This part closes a servo motor's rear, holds a bearing and carries the encoder. Datum: z = 0 on the frame's end, +z rearwards; y up, x right from behind; mm.

- Frame: cross, 80 over flats, arms 52, waist radius 39.8; bore 76; O-ring 74 × 1.
- Winding resin, diameters 41.2 to 71.2, ends at z −2.4.
- Grooved steel liner, 35 outside, 32.01 bore, z −4.5 to 6.7; wave washer stops at 7.2. Loads: 261 N radial, 43 N axial.
- M4 tie bolts at (−21.2, 35.2) and quarter turns, heads below z 10.
- Encoder base on z 10: bore 20.1. On radius 27: M3 screws at 30°, 150°, 270°; peg 2.9 × 2.5 at 330°.
- Also on radius 27: M3 earth screw at 90°; rubber bush at 118°, bead 11.4 at z 7.2–9.2.
- M3 cover screws at (21, 35) and quarter turns, tips at z 2.
- A 13 mm hub turns through the centre.
- 115 °C; 30,000 yearly.

The part needs ribs, bosses and many holes at 30,000 a year, so it is die cast in A380. The liner stands in the die and the metal runs into its groove, which locks it for good.

A web 3 mm thick closes the rear. Six ribs, 2.4 mm at their edges, tie the 40 mm bearing boss to the rim, and the bosses for the screws and the peg stand on them.

The spigot is turned to 75.97 mm for the frame's bore, with a groove that squeezes the O-ring by 22%. A 20 mm pilot on the rear centres the encoder base.

Tie-bolt heads sink into 7.6 mm counterbores, 6.5 mm deep, which leave only 0.8 mm of wall outside. The bush's hole is 11 mm, so its bead is squeezed by 0.2 mm a side. The cover screws have 6 mm of thread, and wider cored holes ahead of it clear their tips. The central hole is 15 mm, which clears the hub by 1 mm all round.

The model, in FreeCAD:

```python
"""Rear bracket."""

import math
import FreeCAD as App
import Part
from FreeCAD import Vector

SQUARE = 80
ARM, ARM_R = 52, 1.5  # the body is a cross with arms of this width
WAIST, WAIST_FILLET = 39.8, 2.5  # radius between the arms
FLANGE_L = 14
FRAME_L = 65
BRACKET_L = 10
BRACKET_Z = FLANGE_L + FRAME_L
STOCK = 0.5
DRAFT = 1.5
CORE_DRAFT = 3
NOSE, LEAD_IN = 0.4, 0.5  # inside corners of turned faces; chamfers
REAR_BEARING = (12, 18.4, 19, 32, 10)
REAR_BEARING_Z = 75
SLIDING_PLAY = 0.01
STEEL_LINER_D, ANCHOR_W, ANCHOR_DEPTH = 35, 3, 0.4  # the liner is cast in, and the metal runs into a groove round it
REAR_BOSS_D = 40
WAVE_GAP = 1.2
STATOR_D = 76
SPIGOT_L, SPIGOT_PLAY, SPIGOT_ID, REAR_SPIGOT_ID = 3.5, 0.03, 70, 72
SEAL_GROOVE_W = 1.4
SEAL_GROOVE_DEPTH = 0.78
SEAL_GROOVE_AT = 0.8
WEB_T, RIB_T, BOSS_D = 3, 2.4, 6.4
TIE_AT = (-21.2, 35.2)
TIE_HOLE_D = 4.5
TIE_SEAT = 3.5
TIE_HEAD_D = 7.6
TIP_HOLE_D = 4.1
M3_THREAD = 7.5
M3_DRILL = 9
SLOT_W, SLOT_L, SLOT_DEPTH = 24, 7, 1.5  # shallow slot in its top
COVER_SCREW_AT, COVER_THREAD = (21, 35), 6
BRACKET_DRAFT = 1  # leaves 0.8 of wall beside the tie bolts' heads
BASE_PILOT_D, BASE_PILOT_H, BRACKET_HOLE_D = 20, 1.5, 15
INNER_CIRCLE_R, BASE_SCREW_ANGLES, EARTH_ANGLE, BUSH_ANGLE, PEG_ANGLE = 27, (30, 150, 270), 90, 118, 330
PEG_D, PEG_L = 3, 2.5  # a peg on the encoder base clocks it
BUSH_HOLE_D = 11


def tan(degrees):
    return math.tan(math.radians(degrees))


def polar(r, degrees):
    return r * math.cos(math.radians(degrees)), r * math.sin(math.radians(degrees))


def turned(point, degrees):
    return polar(math.hypot(*point), math.degrees(math.atan2(point[1], point[0])) + degrees)


def pinwheel(point):
    return [turned(point, 90 * k) for k in range(4)]


TIE_HOLES, COVER_HOLES = pinwheel(TIE_AT), pinwheel(COVER_SCREW_AT)
BASE_HOLES = [polar(INNER_CIRCLE_R, a) for a in BASE_SCREW_ANGLES]
EARTH_AT, BUSH_AT = polar(INNER_CIRCLE_R, EARTH_ANGLE), polar(INNER_CIRCLE_R, BUSH_ANGLE)
PEG_AT = polar(INNER_CIRCLE_R, PEG_ANGLE)
REAR_SEAT_END = REAR_BEARING_Z + REAR_BEARING[4] + WAVE_GAP - BRACKET_Z


def joined(runs):
    """A closed wire through runs of points: one point is a corner, three are an arc."""
    edges = []
    for k, run in enumerate(runs):
        previous = runs[k - 1][-1]
        if previous.distanceToPoint(run[0]) > 1e-6:
            edges.append(Part.LineSegment(previous, run[0]).toShape())
        if len(run) == 3:
            edges.append(Part.Arc(*run).toShape())
    return Part.Wire(edges)


def outline(arcs, z, inset=0):
    """Arcs (centre, radius, from, to) with tangent lines between them, anticlockwise; inset moves it all inwards."""
    runs = []
    for (x, y), radius, start, end in arcs:
        r = radius - math.copysign(inset, end - start)
        ways = [polar(r, a) for a in (start, (start + end) / 2, end)]
        runs.append([Vector(x + dx, y + dy, z) for dx, dy in ways])
    return joined(runs)


def turned_arcs(arcs, degrees):
    return [(turned(centre, degrees), r, start + degrees, end + degrees) for centre, r, start, end in arcs]


def half_section(points):
    """Points (r, z) to revolve about the axis; a third number rounds that square corner."""
    places = [Vector(p[0], 0, p[1]) for p in points]
    runs = []
    for k, corner in enumerate(places):
        if len(points[k]) == 3:
            radius = points[k][2]
            before = (places[k - 1] - corner).normalize() * radius
            after = (places[(k + 1) % len(places)] - corner).normalize() * radius
            runs.append([corner + before, corner + (before + after) * (1 - math.sqrt(0.5)), corner + after])
        else:
            runs.append([corner])
    return Part.Face(joined(runs))


def cross(square, arm, waist, corner=ARM_R):
    """The body's section: four arms on a round waist."""
    end, side = square / 2 - corner, arm / 2 - corner
    y = arm / 2 + WAIST_FILLET
    x = math.sqrt((waist + WAIST_FILLET) ** 2 - y ** 2)
    a = math.degrees(math.atan2(y, x))
    quarter = [
        ((end, side), corner, 0, 90),
        ((x, y), WAIST_FILLET, 270, 180 + a),
        ((0, 0), waist, a, 90 - a),
        ((y, x), WAIST_FILLET, 270 - a, 180),
        ((side, end), corner, 0, 90),
    ]
    return [arc for k in range(4) for arc in turned_arcs(quarter, 90 * k)]


def rounded_rectangle(centre, width, height, radius):
    x, y = width / 2 - radius, height / 2 - radius
    corners = [(x, y), (-x, y), (-x, -y), (x, -y)]
    return [((centre[0] + dx, centre[1] + dy), radius, 90 * k, 90 * k + 90) for k, (dx, dy) in enumerate(corners)]


def drafted(arcs, z, depth, angle, edge=0):
    """An outline drawn out from z with draft, downwards if depth is negative; edge rounds the far end."""
    solid = Part.makeLoft([outline(arcs, z), outline(arcs, z + depth, abs(depth) * tan(angle))], True, True)
    if edge:
        solid = solid.makeFillet(edge, [e for e in solid.Edges if abs(e.CenterOfMass.z - z - depth) < 0.01])
    return solid


def cone(d, z, depth, draft, at=(0, 0)):
    """A drafted boss or core pin that is d across at z, and narrows over depth."""
    return Part.makeCone(d / 2, d / 2 - abs(depth) * tan(draft), abs(depth), Vector(at[0], at[1], z), Vector(0, 0, math.copysign(1, depth)))


def drill(d, z, depth, at):
    """A hole down from z."""
    return Part.makeCylinder(d / 2, depth, Vector(at[0], at[1], z - depth))


def revolve_tool(points, at=(0, 0)):
    solid = half_section(points).revolve(Vector(0, 0, 0), Vector(0, 0, 1), 360)
    return solid.translated(Vector(at[0], at[1], 0))


def tapped_hole(d, pitch, z, thread, drill, at):
    """A blind thread that starts at z: plain at its major diameter, then the tap drill and its point."""
    way, core = math.copysign(1, thread), (d - pitch) / 2
    return revolve_tool([(0, z), (d / 2, z), (d / 2, z + thread), (core, z + thread), (core, z + drill), (0, z + drill + way * core / tan(70))], at)


def spigot(bore):
    """A turned spigot for the frame's bore, from its end to the seating face, as (r, height)."""
    r = (bore - SPIGOT_PLAY) / 2
    return [(r - LEAD_IN, SPIGOT_L), (r, SPIGOT_L - LEAD_IN), (r, 0), (SQUARE * 0.7, 0)]


def seal_groove(bore):
    """The groove for the spigot's O-ring, as (r, height)."""
    root, far = bore / 2 - SEAL_GROOVE_DEPTH, SEAL_GROOVE_AT + SEAL_GROOVE_W
    return [(root, SEAL_GROOVE_AT), (bore / 2, SEAL_GROOVE_AT), (bore / 2, far), (root, far)]


def web_pockets(boss_d, bosses, corner=1.6):
    """The pockets between a bearing boss and the spigot, parted by six ribs and by screw bosses on the ribs at these angles."""
    inner, outer = boss_d / 2 + 0.2, SPIGOT_ID / 2 - 0.2
    # Centres of the corner rounds, with the rib along x
    y = RIB_T / 2 + corner
    x_in = math.sqrt((inner + corner) ** 2 - y ** 2)
    x_out = math.sqrt((outer - corner) ** 2 - y ** 2)
    x_boss = math.sqrt((BOSS_D / 2 + corner) ** 2 - y ** 2)
    a_in, a_out, a_boss = [math.degrees(math.atan2(y, x)) for x in (x_in, x_out, x_boss)]

    def rib_side(angle):
        """One side of a rib, from the bearing boss outwards."""
        arcs = [((x_in, y), corner, 180 + a_in, 270)]
        if angle % 360 in bosses:
            arcs += [
                ((INNER_CIRCLE_R - x_boss, y), corner, 270, 360 - a_boss),
                ((INNER_CIRCLE_R, 0), BOSS_D / 2, 180 - a_boss, a_boss),
                ((INNER_CIRCLE_R + x_boss, y), corner, 180 + a_boss, 270),
            ]
        return arcs + [((x_out, y), corner, -90, a_out)]

    pockets = []
    for k in range(6):
        first, second = 30 + 60 * k, 90 + 60 * k
        back = [((px, -py), r, -end, -start) for (px, py), r, start, end in reversed(rib_side(second))]
        pockets.append([
            *turned_arcs(rib_side(first), first),
            ((0, 0), outer, first + a_out, second - a_out),
            *turned_arcs(back, second),
            ((0, 0), inner, second - a_in, first + a_in),
        ])
    return pockets


REAR_BOSS_END = REAR_BEARING_Z - BRACKET_Z - 0.5
REAR_SEAT_R = (REAR_BEARING[3] + SLIDING_PLAY) / 2
STEEL_LINER_L = REAR_SEAT_END - STOCK - REAR_BOSS_END
BRACKET_SPIGOT = [(r, -h) for r, h in spigot(STATOR_D)]
BRACKET_GROOVE = [(r, -h) for r, h in seal_groove(STATOR_D)]
BRACKET_BORE = [(REAR_SEAT_R + LEAD_IN, REAR_BOSS_END), (REAR_SEAT_R, REAR_BOSS_END + LEAD_IN), (REAR_SEAT_R, REAR_SEAT_END, NOSE), (BRACKET_HOLE_D / 2 - 1, REAR_SEAT_END)]
BRACKET_BACK = [(BASE_PILOT_D / 2 - LEAD_IN, BRACKET_L + BASE_PILOT_H), (BASE_PILOT_D / 2, BRACKET_L + BASE_PILOT_H - LEAD_IN), (BASE_PILOT_D / 2, BRACKET_L, NOSE), (SQUARE * 0.7, BRACKET_L)]


def make_bearing_liner():
    """Steel grows with the bearing, so the sliding seat keeps its play when hot, and doesn't wear."""
    # It is cast in with stock in its bore, and bored in one chucking with the bracket's spigot; it is drawn and turned to its finished size
    outside, near, far = STEEL_LINER_D / 2, (STEEL_LINER_L - ANCHOR_W) / 2, (STEEL_LINER_L + ANCHOR_W) / 2
    return revolve_tool([(REAR_SEAT_R + LEAD_IN, 0), (outside, 0), (outside, near), (outside - ANCHOR_DEPTH, near), (outside - ANCHOR_DEPTH, far), (outside, far),
                         (outside, STEEL_LINER_L), (REAR_SEAT_R, STEEL_LINER_L), (REAR_SEAT_R, LEAD_IN)])


def bracket_casting():
    face, back, pilot_end = -STOCK, BRACKET_L + STOCK, BRACKET_L + BASE_PILOT_H
    casting = drafted(cross(SQUARE, ARM, WAIST), face, back - face, BRACKET_DRAFT)
    # Spigot, bearing boss and the pilot for the encoder base
    casting = casting.fuse(revolve_tool([(REAR_SPIGOT_ID / 2, face), (STATOR_D / 2 + STOCK + 0.1, face), (STATOR_D / 2 + STOCK - 0.1, -SPIGOT_L), (REAR_SPIGOT_ID / 2 + 0.2, -SPIGOT_L)]))
    casting = casting.fuse(cone(REAR_BOSS_D, face, REAR_BOSS_END - face, CORE_DRAFT))
    casting = casting.fuse(cone(BASE_PILOT_D + 2 * STOCK, back, pilot_end - back, CORE_DRAFT)).removeSplitter()
    casting = casting.cut(revolve_tool([(0, REAR_BOSS_END), (REAR_SEAT_R + LEAD_IN, REAR_BOSS_END), (REAR_SEAT_R + LEAD_IN, REAR_SEAT_END - STOCK), (BRACKET_HOLE_D / 2 + 0.25, REAR_SEAT_END - STOCK),
                                        (BRACKET_HOLE_D / 2, pilot_end), (0, pilot_end)]))
    casting = casting.cut(make_bearing_liner().translated(Vector(0, 0, REAR_BOSS_END)))
    # Ribbed pockets, with bosses for the encoder base and the earth screw
    for pocket in web_pockets(REAR_BOSS_D, [*BASE_SCREW_ANGLES, EARTH_ANGLE, PEG_ANGLE]):
        casting = casting.cut(drafted(pocket, face, BRACKET_L - WEB_T - face, CORE_DRAFT, 0.8))
    slot = rounded_rectangle((0, SQUARE / 2), SLOT_W, 2 * SLOT_DEPTH, 0.8)
    casting = casting.cut(drafted(slot, back, -SLOT_L - STOCK, DRAFT))
    # Cored holes for the tips of the cover's screws, the lead bush (with a funnel) and the tie bolts
    for place in COVER_HOLES:
        casting = casting.cut(cone(TIP_HOLE_D, face, BRACKET_L - COVER_THREAD - face, CORE_DRAFT, place))
    r, floor = BUSH_HOLE_D / 2, BRACKET_L - WEB_T
    casting = casting.cut(revolve_tool([(0, floor - 1), (r + 0.6, floor - 1), (r + 0.5, floor), (r - 0.25, floor + 1), (r - 0.4, back), (0, back)], BUSH_AT))
    for place in TIE_HOLES:
        casting = casting.cut(cone(TIE_HEAD_D - 0.6, back, TIE_SEAT + STOCK - back, 2, place))
        casting = casting.cut(cone(TIE_HOLE_D - 0.5, TIE_SEAT + STOCK, face - TIE_SEAT - STOCK, CORE_DRAFT, place))
    return casting.removeSplitter()


far, front, rear = SQUARE * 0.7, -SPIGOT_L - 1, BRACKET_L + BASE_PILOT_H + 1
bracket = bracket_casting()
bracket = bracket.cut(revolve_tool([(BRACKET_SPIGOT[0][0], front), *BRACKET_SPIGOT, (far, front)]))
bracket = bracket.cut(revolve_tool(BRACKET_GROOVE))
bracket = bracket.cut(revolve_tool([(BRACKET_BORE[-1][0], REAR_BOSS_END), *BRACKET_BORE]))
bracket = bracket.cut(revolve_tool([(BRACKET_BACK[0][0], rear), *BRACKET_BACK, (far, rear)]))
for place in TIE_HOLES:
    bracket = bracket.cut(drill(TIE_HOLE_D, BRACKET_L, BRACKET_L, place))
    bracket = bracket.cut(drill(TIE_HEAD_D, BRACKET_L, BRACKET_L - TIE_SEAT, place))
for place in COVER_HOLES:
    bracket = bracket.cut(drill(3, BRACKET_L, COVER_THREAD, place))
bracket = bracket.cut(drill(BUSH_HOLE_D, BRACKET_L, WEB_T, BUSH_AT))
bracket = bracket.cut(drill(PEG_D, BRACKET_L, PEG_L + 1, PEG_AT))
for place in [*BASE_HOLES, EARTH_AT]:
    bracket = bracket.cut(tapped_hole(3, 0.5, BRACKET_L, 1 - M3_THREAD, 1 - M3_DRILL, place))

result = bracket.removeSplitter()
Part.show(result)
```
